A magnet rotor of 2.2 kg, turning at up to 3,000 rpm, must be balanced in two planes by removing metal. Neither the magnets nor the core may be drilled, so each end gets a part that can be. Plan for corrections of up to 25 g mm at each end.

The part sits on the shaft's knurled seat, 36.08 mm across, against the core's end face. At the front, a 39 mm shaft shoulder backs it, and a fixed hub begins 3 mm from the core. The magnets' ends lie right behind it, between radii of 28.5 and 35.5, and must not be short-circuited magnetically. A sleeve with a 71.4 mm bore is pushed over the rear one during assembly. Two per motor make 40,000 a year.

Steel would bridge the magnets' ends, so the ring is brass, which is also heavy for its volume. A compound die pierces and blanks it from 2 mm sheet in one stroke. That thickness leaves 1 mm to the fixed hub.

The outside is 68 mm, so the sleeve passes with 1.7 mm to spare all round, and the ring still covers most of the magnets' ends. The 36 mm bore presses on the knurl with 0.08 mm of grip.

A flat-ended 6 mm drill going 1.5 mm deep removes 0.36 g. At radius 29 that corrects 10.5 g mm, so three neighbouring holes cover the 25 g mm asked for, without breaking through to the magnets. The ring has no holes of its own: a plain face can be drilled at any angle.

CAD program (CadQuery, mm):

```python
"""Balance ring."""

import cadquery as cq

CORE_SEAT_D = 36
BALANCE_D, BALANCE_T = 68, 2


ring = (
    cq.Workplane("XY")
    .circle(BALANCE_D / 2)
    .circle(CORE_SEAT_D / 2)
    .extrude(BALANCE_T)
)

result = ring
```
